- Joins a gearmotor's shaft to a small rover's wheel, and carries the thread that clamps the wheel.
- Datum: the gearbox's mounting face, outward along the axle.
- Shaft: 4 mm, ends at 12; a flat 1.5 from the axis over its last 8.
- Fixed bracket: outer face at 3, screws flush. The coupling turns beside it.
- Wheel: hexagon socket 12.3 across flats and 4.1 deep, its floor at 8.6.
- Clamping nut: M7 x 0.5 thread from 9 outward to 13.4, with a closed end beyond.
- Torque: 0.2 N m running, 0.7 N m when jammed; 80 rpm, both ways.
- Must come off the shaft for a motor change. 20 a year.

The hexagon is the stock's own: 12 mm brass bar, sawn, turned and parted off, so no flats are milled. C360 cuts clean fine threads.

The shaft's end bottoms in a seat 8 mm deep. That sets the coupling's inner face at 4, so it runs 1 mm off the bracket without a gauge. The hexagon is 4.6 long and ends at 8.6, against the socket's floor. Beyond it stands the M7 x 0.5 stud. The shaft's seat runs on inside it, and the fine thread leaves wall round the 4 mm bore. A plain nib starts the nut square.

An M3 set screw on the shaft's flat carries the torque. The screw's flat tip is 2 mm across and bears at most 1 mm to each side of the axis, so 0.7 N m puts at least 700 N on it, friction aside. That happens only in a jam, and its hold is to be tested.

The model, in CadQuery:

```python
"""Coupling. Its origin is the mouth of the shaft's seat."""

import math

import cadquery as cq

LEAD_IN = 0.3
HEX_AF = 12
HEX_L, SEAT_L, VENT_D = 4.6, 8, 2.5  # coupling: the shaft's end bottoms in the seat, 1 off the bracket
STUD_D = 7
STUD_L = 4.4
RELIEF_D = 6.2
RELIEF_L = 1.2
NIB_L = 0.5
COUPLING_L = HEX_L + STUD_L
SET_SCREW_M = 3
SET_SCREW_AT = HEX_L / 2
HEX_CORNER_R, HEX_CHAMFER = 7, 0.8
SHAFT_D = 4

seat, stud, relief, nib = SHAFT_D / 2, STUD_D / 2, RELIEF_D / 2, COUPLING_L - NIB_L
coupling = (
    cq.Workplane("XZ")
    .polyline([
        (seat, LEAD_IN), (seat + LEAD_IN, 0), (HEX_CORNER_R, 0), (HEX_CORNER_R, HEX_L - HEX_CHAMFER), (HEX_CORNER_R - HEX_CHAMFER, HEX_L),
        (relief, HEX_L), (relief, HEX_L + RELIEF_L), (stud, HEX_L + RELIEF_L), (stud, nib - stud + relief), (relief, nib),
        (relief, COUPLING_L), (VENT_D / 2, COUPLING_L), (VENT_D / 2, SEAT_L), (seat, SEAT_L),
    ])
    .close()
    .revolve(360, (0, 0, 0), (0, 1, 0))
)
hexagon = cq.Workplane("XY").polygon(6, HEX_AF / math.cos(math.pi / 6)).extrude(COUPLING_L)
set_screw = (
    cq.Workplane("XZ", origin=(0, 0, SET_SCREW_AT))
    .circle(SET_SCREW_M / 2)
    .extrude(-HEX_AF)  # tapped
)

result = coupling.intersect(hexagon).cut(set_screw)
```
